At the top of our lift a belt turns over an idler, and we need the part that hangs this idler under the column's head. The head is a horizontal 60 x 60 mm slotted aluminium profile that takes M6 slot nuts.

Put the datum at the idler's axis, which lies level across the profile, 47 mm below its underside and centred under the slot. The idler is 33 mm wide and 60 mm across its flanges, and turns on a 10 mm axle that doesn't rotate. The belt is 1.5 mm thick, runs on a 50 mm diameter and goes straight down on the right. If it falls slack it must not climb off. Both runs pull down with 510 N. A blind and cables leave 28 mm each side of the idler's middle plane. The air is damp. We build 30 a year.

The two belt runs add up to 1,020 N straight down. A U bent from 60 x 4 stainless flat bar takes this with no weld: its web lies under the profile, and each leg holds one end of the axle with 510 N.

The web is the weak place, since the screws sit in its middle and the legs pull 21.5 mm to either side. At the two screw holes, 510 N x 21.5 mm / 125 mm³ gives 88 MPa, against 210 for 304.

The legs are 39 mm apart inside, which leaves 3 mm beside the idler for spacers; outside they measure 47 mm. They reach 72 mm down and are offset 8 mm to the right. That makes room for a 6 mm keeper pin, pressed in 1.5 mm outside the taut belt, which it doesn't touch. The holes are made after bending, and reamed through both legs together so that they line up.

CAD program (OpenSCAD, mm):

```openscad
// Idler fork. Origin on the profile's underside, 47 mm straight above the datum on the idler's axis; x points right and z up.

$fn = 96;

SIDES = [-1, 1];
CLEAR_6 = 6.6;
PROFILE = 60;
COLUMN_Z = 135;
COLUMN_L = 1540;
COLUMN_TOP = COLUMN_Z + COLUMN_L;
HEAD_Z = COLUMN_TOP - PROFILE;
BELT_T = 1.5;
IDLER_D = 50;
IDLER_Z = 1568;
IDLER_BEARING = [10, 26, 8];
IDLER_FORK = [60, 39, 72];  // length, inside, drop
IDLER_FORK_X = 8;
IDLER_FORK_T = 4;
IDLER_SCREW_X = 14;
KEEPER = [6, 50];  // keeps a slack belt on the idler
KEEPER_HOLE = 5.97;
KEEPER_GAP = 1.5;
KEEPER_AT = [IDLER_D / 2 + BELT_T + KEEPER_GAP + KEEPER[0] / 2, -18];
eps = 0.01;

// A rectangle from bottom to top, with its two upper corners rounded.
module arch(width, bottom, top, r) {
    hull() {
        for (s = SIDES)
            translate([s * (width / 2 - r), top - r])
                circle(r);
        translate([-width / 2, bottom])
            square([width, top - r - bottom]);
    }
}

// The section of sheet t thick, bent with an inner radius of t.
module folded(inside, drop, t) {
    difference() {
        arch(inside + 2 * t, -drop, 0, 2 * t);
        arch(inside, -drop - eps, -t, t);
    }
}

// A hole along y through both legs.
module cross_hole(x, z, d) {
    translate([x, 0, z])
        rotate([90, 0, 0])
            cylinder(d = d, h = IDLER_FORK[1] + 4 * IDLER_FORK_T, center = true);
}

module idler_fork() {
    length = IDLER_FORK[0];
    inside = IDLER_FORK[1];
    drop = IDLER_FORK[2];
    t = IDLER_FORK_T;
    axis_z = IDLER_Z - HEAD_Z;

    difference() {
        translate([IDLER_FORK_X, 0, 0])
            rotate([90, 0, 90])
                linear_extrude(height = length, center = true)
                    folded(inside, drop, t);

        for (s = SIDES)
            translate([s * IDLER_SCREW_X, 0, -2 * t])
                cylinder(d = CLEAR_6, h = 2 * t + eps);

        cross_hole(0, axis_z, IDLER_BEARING[0]);
        cross_hole(KEEPER_AT[0], axis_z + KEEPER_AT[1], KEEPER_HOLE);
    }
}

idler_fork();
```
